An action camera of up to 160 g rides above the nose of a freestyle quadcopter and must look 20 to 30° upwards, on a seat that protects it from vibration and scratches. The seat lies on a flat plate 33 mm wide, over a window 15 mm wide and 19 mm long, between two pairs of fixing screws whose 7 mm washers are centred 45.5 mm apart along the aircraft; a strap holds the camera down, at full thrust it presses with 13 N, and hard forward acceleration pushes it backwards. The yearly need is 500.

Foam gives the soft seat directly, with no bracket or separate pad. The load is small: 13 N over a seat of 32 x 23 mm in plan is about 0.02 MPa.

The top slopes at 25°, the middle of the allowed range, with the high end to the front so that the lens looks up. Behind the seat a lip rises about 4 mm above the rounded heel of the slope and stops the camera from sliding back.

The washers leave 38.5 mm between them. The wedge is 31.5 mm long, so it stays clear of both pairs, and at 32 mm wide it stays just inside the plate's edges.

The profile is the same across the full width. A router therefore cuts it in one pass round the outline, through a slab as thick as the wedge is wide. The upper corners are rounded; the base keeps its sharp edges, so that about 730 of its 1008 mm² stick to the plate, all round the window.

The part in OpenSCAD (millimetres):

```openscad
// Wedge. The nose points to -y, and y = 0 is midway between the front and rear motors: the washers' centres are at y = -71 and -25.5.
// z = 0 is the plate's upper face.

$fn = 96;

wedge_w = 32;
wedge_angle = 25;
wedge_front = -65.5;
wedge_heel = -42.5;
wedge_lip = -38.5;
wedge_back = -34;
wedge_crest = 15;
wedge_lip_h = 9.5;
wedge_heel_h = wedge_crest - (wedge_heel - wedge_front) * tan(wedge_angle);
wedge_outline = [
    [wedge_front, 0, 0], [wedge_back, 0, 0], [wedge_back, wedge_lip_h, 2], [wedge_lip, wedge_lip_h, 2],
    [wedge_heel, wedge_heel_h, 4.5], [wedge_front, wedge_crest, 2.5]];

function xy(c) = [c[0], c[1]];
function unit(v) = v / norm(v);

// The points of an arc of radius r that rounds corner p between its neighbours a and b.
function arc(a, p, b, r) =
    let (
        u = unit(a - p),
        v = unit(b - p),
        half = acos(u * v) / 2,
        centre = p + unit(u + v) * r / sin(half),
        from = p + u * r / tan(half) - centre,
        start = atan2(from[1], from[0]),
        sweep = (cross(u, v) < 0 ? 1 : -1) * (180 - 2 * half),
        steps = ceil($fn * abs(sweep) / 360)
    )
    [for (i = [0 : steps]) centre + r * [cos(start + sweep * i / steps), sin(start + sweep * i / steps)]];

// A face through corners [x, y, radius].
module outline(corners) {
    n = len(corners);
    polygon([
        for (i = [0 : n - 1])
            let (p = xy(corners[i]), r = corners[i][2])
            each r == 0 ? [p] : arc(xy(corners[(i + n - 1) % n]), p, xy(corners[(i + 1) % n]), r)
    ]);
}

module wedge() {
    rotate([90, 0, 90])
        linear_extrude(wedge_w, center = true)
            outline(wedge_outline);
}

wedge();
```
